- A mower's cutting unit hangs on a rotating cam by this part. Turning the cam raises the unit by 30 mm in steps.
- Datum: the spindle's axis, at the top faces of two bosses on the unit. They stand at x ±10, y −24 and take 4.2 mm screws.
- Cam: an upright ring between radii 14.8 and 18, with V notches whose flanks slope at 17°. In a notch, the bottom of the V lies 3.1 mm below the datum.
- Spindle: 10 mm, turning inside the unit's reach; the two should keep each other in line.
- Room round the spindle: a hub comes to 4 mm below the datum at the lowest setting, a collar to 7 mm above it at the highest.
- Load: 10 N steady, with jolts.
- Wet air, no grease. 20,000 a year.

The part has to bridge from the bosses at 24 mm to the cam at about 16 mm, and then reach the spindle. I make it a T in one PA6 moulding: a bar over the two bosses, an arm across the cam's edge, and an eye round the spindle. PA6 stands the jolts.

The arm's underside is half round, with a radius of 3 mm. It settles on both flanks of a notch and slides out of it without catching, and its centre lies level with the bosses, as the notch's depth asks. The load is only 10 N, a few millimetres from the bar, so a 6 mm arm is ample. A narrow slot cores out its thick middle.

The eye is 8 mm tall, from 3 mm below to 5 mm above the datum, inside the room at both ends of the travel. Its bore of 10.5 mm guides the spindle loosely, so that it never binds.

The part in FreeCAD (millimetres):

```python
"""Height follower."""

import FreeCAD as App
import Part
from FreeCAD import Vector
from math import radians, tan

WALL, DRAFT, FINE_DRAFT = 3, 1, 0.6
CLEAR = 4.8
SIDES = (1, -1)
FOLLOWER = 6
FOLLOWER_Z = 109
FOLLOWER_SCREWS = [(s * 10, -24) for s in SIDES]
SPINDLE = 10


def slope(angle):
    return tan(radians(angle))


def outline(x0, x1, y0, y1, z, r=0):
    """A rectangular wire at height z, its corners rounded by r."""
    if not r:
        corners = [(x0, y0), (x1, y0), (x1, y1), (x0, y1), (x0, y0)]
        return Part.makePolygon([Vector(x, y, z) for x, y in corners])
    centres = [(x1 - r, y1 - r), (x0 + r, y1 - r), (x0 + r, y0 + r), (x1 - r, y0 + r)]
    arcs = [Part.makeCircle(r, Vector(x, y, z), Vector(0, 0, 1), 90 * i, 90 * i + 90)
            for i, (x, y) in enumerate(centres)]
    edges = []
    for a, b in zip(arcs, arcs[1:] + arcs[:1]):
        edges += [a, Part.makeLine(a.Vertexes[-1].Point, b.Vertexes[0].Point)]
    return Part.Wire(edges)


def block(x0, x1, y0, y1, z0, z1, r=0, draft=DRAFT):
    """A block that has the outline at z0 and narrows toward z1; a negative draft widens it."""
    less = abs(z1 - z0) * slope(draft)
    foot = outline(x0, x1, y0, y1, z0, r)
    end = outline(x0 + less, x1 - less, y0 + less, y1 - less, z1, r and r - less)
    return Part.makeLoft([foot, end], True, True)


def peg(d, z0, z1):
    """A round boss that is d across at z0 and narrows toward z1."""
    high = abs(z1 - z0)
    return Part.makeCone(d / 2, d / 2 - high * slope(DRAFT), high, Vector(0, 0, z0), Vector(0, 0, 1 if z1 > z0 else -1))


def waisted(d, z0, z1):
    """A bore that two core pins form; it is d across where they meet."""
    end = d / 2 + (z1 - z0) / 2 * slope(FINE_DRAFT)
    return turned([(0, z0), (end, z0), (d / 2, (z0 + z1) / 2), (end, z1), (0, z1)])


def turned(corners):
    """A profile of (r, z) corners, revolved about z."""
    profile = Part.makePolygon([Vector(r, 0, z) for r, z in corners + corners[:1]])
    return Part.Face(profile).revolve(Vector(0, 0, 0), Vector(0, 0, 1), 360)


def follower_slot():
    """It cores out the follower's arm."""
    return block(-1, 1, FOLLOWER_SCREWS[0][1] - 1, -SPINDLE / 2 - 4, FOLLOWER_Z - 0.8, FOLLOWER_Z + WALL, 0.9, -DRAFT)


def make_height_follower():
    """A bar on the unit's two bosses, a half-round arm that rests on the cam, and an eye that steadies the spindle.
    The datum, level with the bosses' top faces, lies at z = 109 here."""
    (x, y), z, r = FOLLOWER_SCREWS[0], FOLLOWER_Z, FOLLOWER / 2
    part = block(-x - 4.6, x + 4.6, y - 4.6, y + 4.6, z, z + WALL, 4.2)

    half_round = Part.makeCylinder(r, -y - SPINDLE / 2, Vector(0, -SPINDLE / 2, z), Vector(0, -1, 0))
    half_round = half_round.common(Part.makeBox(2 * r + 2, -y, r + 1, Vector(-r - 1, y, z - r - 1)))
    part = part.multiFuse([half_round, block(-r, r, y, -SPINDLE / 2, z, z + WALL)]).removeSplitter()

    part = part.multiFuse([peg(SPINDLE + 5.5, z, z + 5), peg(SPINDLE + 5.5, z, z - r)]).removeSplitter()

    holes = [Part.makeCylinder(CLEAR / 2, WALL, Vector(*at, z)) for at in FOLLOWER_SCREWS]
    for tool in [follower_slot(), waisted(SPINDLE + 0.5, z - r, z + 5), *holes]:
        part = part.cut(tool)
    return part.removeSplitter()


result = make_height_follower()
Part.show(result)
```
